- Sits on a servo's output and turns a camera head through a spring-loaded ring. When a hand forces the head, the ring must ride over the hub and spare the gears.
- Must carry the servo's peak, 0.2 N m, both ways, and let go at about 0.26 N m. The head has 125° between its stops and must engage again in one position only.
- Datum: the hub's inner face, on the axis (mm, outward).
- Servo: spline 4.8 across, 15 teeth 0.3 deep, from 0 to 2.8, with an M2 thread in its end.
- Ring (nylon): bore 9.8, outside 18.4, inner face at 1.2; it cannot turn in the head but can lift 1.1. Its face will be cut to match the hub.
- Spring: 11 inside, 14 outside, 22 N between the ring and a disc at 4.5.
- Surrounding bore: 18.7.
- 20,000 a year.

One engaged position within 125° means teeth 180° apart, so there are two. They stand 0.7 mm high on the flange, within the ring's 1.1 mm of lift, and as far out as the bore allows, at a mean radius of 8.1 mm.

Their flanks slope at 30°. Without friction the ring would start to ride out at 22 × 8.1 × tan 30° = 103 N mm. At the teeth's tops it has lifted 0.6 mm, and the spring, 5 mm high when free, presses with 26.7 N, which makes 125 N mm. Friction on the flanks and in the ring's guides must supply the rest, up to about 0.26 N m. That has to be tested with the real pair.

The flange is 18.2 mm across and 1.1 mm thick. A sleeve of 9.6 mm guides the ring and ends at 4.5 mm, where it stops the disc, so the screw cannot change the spring's force.

Acetal slides well on nylon. At 0.26 N m the spline's teeth press on it with about 9 MPa, which it stands. Injection moulding forms the spline directly.

The part in CadQuery (millimetres):

```python
"""Clutch hub."""

import math
import cadquery as cq

PLAY = 0.1  # each side of a piece that is only located
NECK_HALF = 12.7
NECK_WALL = 1.6
COLLAR, SPLINE, SPLINE_TEETH = (7.4, 2.1), (4.8, 2.8), 15
CLUTCH_TEETH, TOOTH_R, TOOTH_TOP, TOOTH_H, FLANK = 2, (7.4, 9), 1.6, 0.7, 30
SLEEVE_D = 9.6
CLUTCH_WEB = 1.1
RETAINER_HOLE = 2.2
WAVE_SPRING = (14, 11, 2.2)  # outside, inside and fitted height; it is 5 high when free


def tan(a):
    return math.tan(math.radians(a))


NECK_IN = NECK_HALF - NECK_WALL
HUB_AT = NECK_IN + COLLAR[1] + 0.1  # the clutch, from the servo outward
CLUTCH_RING_AT = HUB_AT + CLUTCH_WEB + PLAY
SPRING_AT = CLUTCH_RING_AT + CLUTCH_WEB
RETAINER_AT = SPRING_AT + WAVE_SPRING[2]


def sleeve(d, length, draft, bevel):
    """A round boss, d across at its foot, that narrows upward and has a bevelled top edge."""
    r = d / 2
    return (
        cq.Workplane("XZ")
        .polyline([
            (0, 0),
            (r, 0),
            (r - (length - bevel) * tan(draft), length - bevel),
            (r - length * tan(draft) - bevel, length),
            (0, length),
        ])
        .close()
        .revolve(360, (0, 0, 0), (0, 1, 0))
    )


def clutch_teeth(foot, inner, outer, high):
    """Ridges with sloping flanks that stand on the hub's flange at the height foot; they lie between the keys that stop the ring from turning in the head."""
    half = TOOTH_TOP / 2 + TOOTH_H / tan(FLANK)
    top = half - high / tan(FLANK)
    tooth = (
        cq.Workplane("XZ")
        .workplane(offset=inner)
        .polyline([(-half, foot), (half, foot), (top, foot + high), (-top, foot + high)])
        .close()
        .extrude(outer - inner)
    )
    return [tooth.rotate((0, 0, 0), (0, 0, 1), 45 + k * 360 / CLUTCH_TEETH) for k in range(CLUTCH_TEETH)]


def spline_points():
    """The servo's output spline."""
    points = []
    for k in range(2 * SPLINE_TEETH):
        r, a = SPLINE[0] / 2 - 0.3 * (k % 2), math.radians(k * 180 / SPLINE_TEETH)
        points.append((r * math.cos(a), r * math.sin(a)))
    return points


hub = (
    cq.Workplane("XY")
    .circle(TOOTH_R[1] + 0.1)
    .extrude(CLUTCH_WEB)
    .union(sleeve(SLEEVE_D, RETAINER_AT - HUB_AT, 0.55, 0.3))
)
for tooth in clutch_teeth(CLUTCH_WEB, TOOTH_R[0], TOOTH_R[1] - 0.2, TOOTH_H):
    hub = hub.union(tooth)

spline = cq.Workplane("XY").polyline(spline_points()).close().extrude(SPLINE[1])
hub = hub.cut(spline).faces(">Z").workplane(origin=(0, 0, 0)).hole(RETAINER_HOLE)

result = hub
```
